While the contacts of an outdoor safety switch are closed, a curved finger driven by the handle must hold the lid shut, and this piece under the lid gives the finger something to hold. The finger is 2 mm thick and 6 mm wide, runs 1.5 mm from the side wall's inner face, and swings at 62.5 mm radius about a shaft 22.5 mm out from the house wall. It enters the piece 28 mm from the shaft toward the lid's hinge, filling the space from 73.9 to 81.7 mm out, and slides through it for 40° of swing; the lid's underside is 88.8 mm out, and 60,000 pieces are needed a year.

The finger has to slide in freely yet stop the lid almost at once if someone lifts it. A simple angle does this, trimmed and bent from 2 mm galvanised steel in a progressive die.

One leg, 25 mm wide and 18 mm long, lies against the lid and gives room for spot welds. The other hangs 20 mm down across the finger's path. The inside bend radius is 2 mm, equal to the thickness.

The notch spans 73.3 to 82.8 mm out. That leaves the finger 0.6 mm on the side that holds the lid and 1.1 mm on the other. The 4.5 mm strip below the notch hooks behind the finger when the lid is pulled.

The notch is 4 mm deep and open toward the side wall. A closed window would need a strip of steel between finger and wall, where there is only 1.5 mm.

The part in build123d (millimetres):

```python
"""Catch. z runs out from the house wall; x = 0 is the edge 0.8 mm from the side wall's inner face,
and y runs toward the lid's hinge from the face that the finger enters, 28 mm from the shaft."""

from build123d import *

T = 1.2
FACE = 90
RIM = FACE - T
CATCH_Z = 73.3
CATCH_W = 25
PLATE = 2


def bent(points, t, radius):
    """Section of a strip bent along this middle line; one inside radius, or one for each bend."""
    radii = radius if isinstance(radius, list) else [radius] * (len(points) - 2)
    with BuildSketch() as section:
        for side in (Side.LEFT, Side.RIGHT):
            with BuildLine():
                FilletPolyline(points, radius=[r + t / 2 for r in radii])
                offset(amount=t / 2, side=side)
            make_face()
    return section.sketch


with BuildPart() as catch:
    with BuildSketch(Plane.YZ):
        add(bent([(PLATE / 2, CATCH_Z - 4.5), (PLATE / 2, RIM - PLATE / 2), (18, RIM - PLATE / 2)], PLATE, PLATE))
    extrude(amount=-CATCH_W)
    with BuildSketch(Plane.XZ), Locations((0, CATCH_Z)):  # the finger slides through here
        RectangleRounded(8, 9.5, 1, align=(Align.CENTER, Align.MIN))
    extrude(amount=-PLATE, mode=Mode.SUBTRACT)

result = catch.part
```
